In a fused 10 kV switch, one handle earths both ends of the fuses. This link makes the lower earthing shaft turn with the upper one, in the opposite sense.

- The shafts are 28 thick and parallel to y, the lower 345 directly below the upper. Datum: the upper shaft's axis.
- Each has a lever 8 thick with a 12.2 mm hole at radius 40. With the earth off, the holes are at x = 28.3, z = -28.3 and x = -28.3, z = -373.3.
- The levers' middle planes are 44 apart in y, which leaves 36 between their faces.
- Both turn through 90°. The handle on the upper one is 542 long and may be worked with 250 N.
- The lower shaft needs up to 30 N·m as its blades enter their contacts. The link's line then passes 32.5 from that shaft's axis.
- It must not come off in service, and must stay free to turn.

The shop needs 120 a year.

Two levers in different planes ask for a Z, and a bent rod is a Z with its own pivots. I use 16 mm S355 rod, with no separate pins or eyes. It needs 16.2 mm holes in the levers instead of 12.2, and I have asked their designer for them.

The middle part is 350 mm long and runs halfway between the levers. Each bend is made hot, to an 18 mm centreline radius, so the two fill the 36 mm gap exactly and the straight ends begin at the levers' faces. Those ends go through the holes and are peened into 20 mm heads, 0.6 mm clear of the levers, so the rod can turn.

30 N·m at 32.5 mm is 920 N. It acts 22 mm off the rod's middle line, so bending governs: 20 N·m / 402 mm³ gives about 50 MPa. Ordinary use is comfortable. A jammed lower shaft met with full effort on the handle sets the rod's size. 250 N at 542 mm is 135 N·m, and near the end of the turn the link passes only 23.3 mm from the upper shaft's axis: 5.8 kN and 128 N·m. In a 12 mm rod that is 750 MPa, twice what S355 bears. Such a rod would bend, and the handle could show the earth on while the lower end of the fuses has none.

In 16 mm rod the jam comes to 128 N·m / 402 mm³, or 320 MPa. The inside of so tight a bend bears half as much again, 480 MPa, and 510 MPa with the pull, so its skin yields there. But the whole section gives way only at 683 mm³ × 355 MPa = 242 N·m, where a 12 mm rod does so at 102, so the thicker link holds. It still passes the shafts with 1.3 mm to spare.

CAD program (FreeCAD, mm):

```python
"""Earthing coupler. A Z between the two levers. Its ends are peened over behind them, on a shim that leaves it free to turn. The upper shaft's axis lies at x = 60, z = -190."""

import math
import FreeCAD as App
import Part
from FreeCAD import Vector

INSULATOR_Z = 200
SHAFT_X = 60
EARTH_Z = -190
LEVER_R = 40
LEVER_ANGLES = (-45, 225)
COUPLER_D, COUPLER_Y, COUPLER_BEND, COUPLER_LEG, COUPLER_HEAD = 16, -115, 18, 26.6, (20, 2)  # a jam would bend a rod of 12
FUSE_BODY = 292
FUSE_CAP_L = 33
FUSE_FOOT_Z = -INSULATOR_Z - FUSE_BODY - FUSE_CAP_L
FUSE_EARTH_Z = FUSE_FOOT_Z - INSULATOR_Z - EARTH_Z
SIDES = (-1, 1)


def polar(radius, angle, about=(0, 0)):
    return about[0] + radius * math.cos(math.radians(angle)), about[1] + radius * math.sin(math.radians(angle))


def bent_rod(points, d, r):
    """A round rod along the points, with a bend of radius r at each square corner."""
    edges = []
    start = points[0]
    for before, corner, after in zip(points, points[1:], points[2:]):
        back = (before - corner).normalize()
        ahead = (after - corner).normalize()
        bend_start = corner + back * r
        bend_middle = corner + (back + ahead) * (r * (1 - math.sqrt(0.5)))
        bend_end = corner + ahead * r
        edges.append(Part.LineSegment(start, bend_start).toShape())
        edges.append(Part.Arc(bend_start, bend_middle, bend_end).toShape())
        start = bend_end
    edges.append(Part.LineSegment(start, points[-1]).toShape())
    section = Part.Wire([Part.Circle(points[0], points[1] - points[0], d / 2).toShape()])
    return Part.Wire(edges).makePipeShell([section], True, False)


LEVER_PINS = [polar(LEVER_R, angle, (SHAFT_X, z)) for angle, z in zip(LEVER_ANGLES, (EARTH_Z, FUSE_EARTH_Z))]


def coupler_line():
    return [Vector(x, COUPLER_Y + s * y, z) for (x, z), s in zip(LEVER_PINS, SIDES) for y in (0, COUPLER_LEG)[::s]]


(d, h), points = COUPLER_HEAD, coupler_line()
rod = bent_rod(points, COUPLER_D, COUPLER_BEND)
heads = [Part.makeCylinder(d / 2, h, end, Vector(0, s, 0)) for end, s in zip(points[::3], SIDES)]

result = rod.multiFuse(heads).removeSplitter()
Part.show(result)
```
